Design the fork that joins a steering shaft's tube to a universal joint. From the joint's centre, the cross has 10 mm journals ending at 17 mm, and each of the fork's two journals turns in a pressed-in needle cup, 15.05 mm across, reaching from 9.3 to 18.3 mm. The cross goes in before its cups. The steel tube starts at 24.5 mm; its end is 27.5 mm across with two flats 25 mm apart, square to the cups' axis, and from 31.5 mm on it is 28 mm round. A plug 22.3 mm across must later pass through the fork into the tube. The opposite fork has ears 23 mm wide that reach 20 mm from the centre, and swings 35 degrees every way. Torque peaks at 231 N m, or 8.7 kN on each cup. We need 200,000 a year, for the cabin side.

Two ears must hold the cups against 8.7 kN, and the hub must join the tube for good. The fork is drop forged in 23MnB4. The ears are induction hardened, and their seats are ground afterwards to 15 mm, so the cups sit 0.05 mm tight; two stakes a cup secure them.

- The ears are 23 mm wide and 24 mm apart, with bevelled inner edges so that the other fork passes.
- A slot 11 mm wide and 31 mm across lets the 34 mm cross tilt in. It opens toward the ears' tips, off the sides that carry torque.
- The socket is 0.1 mm a side larger than the tube's end, with matching flats that clock it.
- The hub is 35 mm across. That leaves a 3.5 mm ledge round the tube for a 2.5 mm fillet weld, and the hub stays soft for it.
- A 22.5 mm bore lets the plug through.

CAD program (CadQuery, mm):

```python
"""Tube yoke."""

from math import radians, tan
import cadquery as cq

FORK_R, TIP_R, EAR_W, EAR_BORE, GAP = 20, 19.5, 23, 15, 24  # the ears end in full half rounds
EAR_FLAT, EAR_BEVEL = 19, 30  # the ears' inner edges are bevelled, so that the two yokes pass each other in a bend
EAR_ROOT, ROOT_R, CROTCH, CROTCH_R, EDGE_R = 17.5, 3, 21, 2, 1.5
LEAD_W, LEAD_SPAN, LEAD_R = 11, 31, 2  # slot in the ears' tips that lets the cross be tilted in, clear of the seats' loaded sides
STAKE_W, STAKE_REACH, STAKE_H = 7, 0.7, 0.5  # two stakes a cup, on the ear's crown
CLAMP_L = 42
TUBE_YOKE_L, WELD_FACE_R = 31.5, 17.5  # the weld's bead on the hub's end is not drawn
SOCKET, SOCKET_PLAY, YOKE_BORE = 24, 0.1, 22.5
SPIGOT_D, FLATS, FLATS_R = 27.5, 25, 6.5  # two flats on the tube's end clock it and back up the weld
CUP_TOP = 18.3
TUBE_D = 28


def spigot(play=0):
    """The section of the tube's end, round with two flats."""
    return (
        cq.Sketch()
        .circle(SPIGOT_D / 2 + play)
        .rect(FLATS + 2 * play, 2 * TUBE_D, mode="i")
        .vertices()
        .fillet(FLATS_R + play)
        .reset()
    )


def turned(profile, rounds=()):
    """An (x, radius) profile revolved about x; rounds are (corner's number, radius)."""
    section = cq.Sketch().polygon([*profile, profile[0]])
    for corner, radius in rounds:
        nearest = cq.selectors.NearestToPointSelector((*profile[corner], 0))
        section = section.reset().vertices(nearest).fillet(radius)
    return cq.Workplane("XY").placeSketch(section.reset()).revolve(360, (0, 0, 0), (1, 0, 0))


def fork(hub, rounds, ramp_end):
    """Both ears as one block with a round back, running into the hub's profile."""
    nose, end, wide = EAR_W / 2, hub[-1][0], FORK_R + 1
    body = turned(
        [*hub, (end, 0), (-2 * nose, 0), (-2 * nose, 2 * TIP_R - FORK_R), (0, FORK_R)],
        [*rounds, (-1, 60)],
    )
    plan = (
        cq.Workplane("XY", origin=(0, 0, -wide))
        .moveTo(0, nose)
        .threePointArc((-nose, 0), (0, -nose))
        .lineTo(EAR_ROOT, -nose)
        .lineTo(ramp_end, -wide)
        .lineTo(CLAMP_L, -wide)
        .lineTo(CLAMP_L, wide)
        .lineTo(ramp_end, wide)
        .lineTo(EAR_ROOT, nose)
        .close()
        .extrude(2 * wide)
        .edges("|Z")
        .filter(lambda e: abs(e.Center().x - EAR_ROOT) < 0.1)
        .fillet(ROOT_R)
    )
    # the rim where the ears' sides meet the turned surface
    return (
        body.intersect(plan)
        .edges("not |Z")
        .filter(lambda e: e.geomType() != "CIRCLE" and e.Center().x < ramp_end)
        .fillet(EDGE_R)
    )


def gap():
    """The room between the ears."""
    edge = (FORK_R + 3, GAP / 2 + (FORK_R + 3 - EAR_FLAT / 2) * tan(radians(EAR_BEVEL)))
    ear = [edge, (EAR_FLAT / 2, GAP / 2), (-EAR_FLAT / 2, GAP / 2), (-edge[0], edge[1])]
    return (
        cq.Workplane("YZ", origin=(-EAR_W, 0, 0))
        .polyline(ear + [(-y, -z) for y, z in ear])
        .close()
        .extrude(CROTCH + EAR_W)
        .faces(">X")
        .edges()
        .fillet(CROTCH_R)
    )


def machine_ears(body, staked):
    """Cuts the gap and the cups' seats into a forged yoke, and stakes the seats' mouths."""
    lead = cq.Workplane("YZ").rect(LEAD_W, LEAD_SPAN).extrude(-EAR_W).edges("|X").fillet(LEAD_R)
    bore = cq.Workplane("XY").cylinder(3 * FORK_R, EAR_BORE / 2)
    yoke = body.cut(gap()).cut(lead).cut(bore)
    if staked:
        stakes = (
            cq.Sketch()
            .circle(EAR_BORE / 2 + STAKE_REACH)
            .circle(EAR_BORE / 2 - STAKE_REACH, mode="s")
            .rect(EAR_W, STAKE_W, mode="i")
        )
        for side in (1, -1):
            crown = cq.Workplane("XY", origin=(0, 0, side * CUP_TOP))
            yoke = yoke.cut(crown.placeSketch(stakes).extrude(side * FORK_R))
            yoke = yoke.union(crown.placeSketch(stakes).extrude(side * STAKE_H))
    return yoke


def tube_yoke_forging():
    hub = [(CROTCH + 2, FORK_R), (CROTCH + 7, WELD_FACE_R), (TUBE_YOKE_L, WELD_FACE_R)]
    return fork(hub, [(0, 8), (1, 3)], CROTCH + 1.5)


staked = True

yoke_bore = (
    cq.Workplane("YZ", origin=(EAR_ROOT, 0, 0))
    .circle(YOKE_BORE / 2)
    .extrude(TUBE_YOKE_L - EAR_ROOT)
)
# the socket's flats face along z
socket = (
    cq.Workplane(cq.Plane(origin=(SOCKET, 0, 0), xDir=(0, 0, 1), normal=(1, 0, 0)))
    .placeSketch(spigot(SOCKET_PLAY))
    .extrude(TUBE_YOKE_L - SOCKET)
)

result = machine_ears(tube_yoke_forging(), staked).cut(yoke_bore).cut(socket)
```
